- Three identical push buttons on a toaster's front each work a small switch: 360,000 a year.
- Datum: the button's axis at the panel's outer face; depths are measured inward.
- Panel: 1.6 mm thick, hole 14.1 mm, widened to 15.8 mm from 1.0 mm deep.
- Behind the outer two, a steel sheet comes as near as 3.0 mm deep, with a 7 mm hole on the axis. Behind the middle one its hole is 16.2 mm.
- The switch's plunger is 3.5 mm across. Its tip lies 9.0 mm deep, needs 1.6 N and travels 0.25 mm.
- The switch's circuit is connected to the mains, so the button must not come out from the front.
- Bright metallic look, touched with wet fingers.

The button must be trapped, because pulling it out would open a way to a mains circuit. It goes in from behind, and a flange 15.2 mm across is too big for the 14.1 mm hole.

The flange's front lies 1.3 mm deep, which gives 0.3 mm of end play against the panel's step. Its back lies 2.1 mm deep, so with the button pressed it still clears the steel sheet by 0.65 mm.

The cap is 13.3 mm across, widening to 13.4 mm at the flange, with about 0.35 mm of air all round, and stands out 2 mm with a rounded edge. It is hollow behind a 1.6 mm face. A stem, a cross of two ribs 2.8 mm across at its tip, runs through the sheet's hole to the plunger at 9.0 mm.

It is moulded in ABS, parted and gated at the hidden flange, then chrome plated except for the stem.

A solid stem would be 3.1 mm thick where it meets the 1.6 mm face, and a sink mark would show in the chrome. The ribs are therefore 0.8 mm thick there, half as thick as the face, and 1.1 mm from corner to corner where they cross. They thin to 0.6 mm at the tip, so that they leave the mould.

The part in FreeCAD (millimetres):

```python
"""Button. z = 0 is the panel's outer face and z points out of the panel, so depths are negative."""

from math import radians, tan

import FreeCAD as App
import Part
from FreeCAD import Vector

DRAFT = 1
PANEL_T = 1.6
BUTTON_D = 13.5
BUTTON_H = 2
FLANGE_D = 15.2
FLANGE_T = 0.8
FLANGE_Z = -1.3
CONTROL_Z = -14
TACT_H = 5
RIB_T = 0.8  # half the face's thickness, against sink marks
RIB_DRAFT = 0.5


def post(d, h, z, draft=DRAFT, up=False):
    """A drafted round boss that ends at height z, d across there, and reaches h down (or up)."""
    return Part.makeCone(
        d / 2,
        d / 2 + h * tan(radians(draft)),
        h,
        Vector(0, 0, z),
        Vector(0, 0, 1 if up else -1),
    )


def rib(angle):
    """An upright rib through the axis, RIB_T thick where it meets the button's face and thinner below."""
    low, high = (
        RIB_T / 2 + (z - BUTTON_H + PANEL_T) * tan(radians(RIB_DRAFT))
        for z in (CONTROL_Z, BUTTON_H)
    )
    outline = [(-low, CONTROL_Z), (low, CONTROL_Z), (high, BUTTON_H), (-high, BUTTON_H)]
    points = [Vector(x, -BUTTON_D, z) for x, z in outline]
    face = Part.Face(Part.makePolygon(points + points[:1]))
    solid = face.extrude(Vector(0, 2 * BUTTON_D, 0))
    return solid.rotated(Vector(0, 0, 0), Vector(0, 0, 1), angle)


button = post(BUTTON_D - 0.2, BUTTON_H - FLANGE_Z, BUTTON_H)
top_edge = max(button.Edges, key=lambda e: e.CenterOfMass.z)
button = button.makeFillet(1.2, [top_edge])
button = button.fuse(post(FLANGE_D, FLANGE_T, FLANGE_Z))
button = button.cut(post(BUTTON_D - 3.6, 5, BUTTON_H - PANEL_T))

stem = post(2.8, 1 - CONTROL_Z - TACT_H, CONTROL_Z + TACT_H, up=True)  # stem to the switch
stem = stem.rotated(Vector(0, 0, 0), Vector(0, 0, 1), 45)  # keeps the cone's seam off the ribs
stem = stem.common(rib(0).fuse(rib(90)))  # only a cross of it is left

result = button.fuse(stem).removeSplitter()
Part.show(result)
```
